We need a bracket that holds a wheel's gear unit and axle housing outside a barn robot's side plate. Two per robot, 600 a year.

Take the axle line and the plate's outer face as datum. The gear unit's flange seats 102 mm out from the plate, facing outward. The unit is 150 mm in diameter and 90 mm deep, and its motor rises above it, 30 mm off the axle line, so both are lowered in from above. The axle housing comes from outside: spigot 88 mm, flange 138 mm, six M10 on a 116 mm circle, the first at 30°. The screws pass through into the gear unit.

The side plate is slotted for 40 mm high, 7.94 mm thick tabs, 114 mm either side of the axle and centred 10 mm below it. Cross tubes meet its far face at ±114 mm, 84 mm above the axle. A control box starts 135 mm behind the axle.

The wheel puts 4.0 kN upward 232 mm out from the plate, and 250 N m of torque. Wet manure and pressure washing.

A U-shaped bracket leaves top and bottom open, so the gear unit and motor drop straight in and dirt falls out. It is one laser-cut blank of 7.94 mm stainless steel 304 with two bends of 12 mm inside radius.

The legs are 220 mm apart inside, which clears the 150 mm gear unit. They stand opposite the cross tubes. Each has a tab reaching 6 mm into the side plate, which sets the bracket's place for welding.

The wheel's moment at the plate is 4.0 kN x 232 mm = 0.93 kN m. Two legs 190 mm high have a section modulus of 2 x 7.94 x 190² / 6 = 95,500 mm³, so the stress is about 10 MPa. Stiffness and the bolted face set the thickness, not strength.

The face sits between the gear unit and the housing flange, and the six screws clamp all three. Its bore is 88.3 mm, so the spigot passes through and centres in the gear unit.

The model, in CadQuery:

```python
"""Drive bracket. The origin lies on the axle line in the robot's middle: y is up, z runs outward along the axle, and the side plate's outer face is at z = SIDE_OUT."""

import cadquery as cq

SIDES = (1, -1)
T_HEAVY = 7.94
BEND_R = {T_HEAVY: 12}
TAB_W = 40
TAB_H = 6
CLEAR = {10: 11}  # ISO 273 clearance holes
SIDE_X = 370
SIDE_OUT = SIDE_X + T_HEAVY
WHEEL_R = 200
BRACKET_X, BRACKET_W, BRACKET_LOW, BRACKET_TOP = 480, 220, 110, 300
HOUSING_SPIGOT = 88
BRACKET_TAB_Z = 190
HOUSING_X = BRACKET_X + T_HEAVY


def make_drive_bracket():
    half = BRACKET_W / 2 + T_HEAVY
    inner = half - T_HEAVY
    inner_r = BEND_R[T_HEAVY]
    outer_r = inner_r + T_HEAVY

    # Bent sheet
    bracket = (
        cq.Workplane("XZ", origin=(0, BRACKET_TOP - WHEEL_R, 0))
        .moveTo(half, SIDE_OUT)
        .lineTo(half, HOUSING_X - outer_r)
        .tangentArcPoint((half - outer_r, HOUSING_X), relative=False)
        .lineTo(-half + outer_r, HOUSING_X)
        .tangentArcPoint((-half, HOUSING_X - outer_r), relative=False)
        .lineTo(-half, SIDE_OUT)
        .lineTo(-inner, SIDE_OUT)
        .lineTo(-inner, BRACKET_X - inner_r)
        .tangentArcPoint((-inner + inner_r, BRACKET_X), relative=False)
        .lineTo(inner - inner_r, BRACKET_X)
        .tangentArcPoint((inner, BRACKET_X - inner_r), relative=False)
        .lineTo(inner, SIDE_OUT)
        .close()
        .extrude(BRACKET_TOP - BRACKET_LOW)
    )

    # Tabs into the side plate
    tabs = (
        cq.Workplane("XY", origin=(0, BRACKET_TAB_Z - WHEEL_R, SIDE_OUT - TAB_H))
        .pushPoints([(s * (half - T_HEAVY / 2), 0) for s in SIDES])
        .rect(T_HEAVY, TAB_W)
        .extrude(TAB_H)
    )

    # Housing spigot and gear bolts
    spigot = (
        cq.Workplane("XY", origin=(0, 0, BRACKET_X))
        .circle((HOUSING_SPIGOT + 0.3) / 2)
        .extrude(T_HEAVY)
    )
    gear_bolts = (
        cq.Workplane("XY", origin=(0, 0, BRACKET_X))
        .polarArray(116 / 2, 30, 360, 6)
        .circle(CLEAR[10] / 2)
        .extrude(T_HEAVY)
    )
    return bracket.union(tabs).cut(spigot).cut(gear_bolts)


result = make_drive_bracket()
```
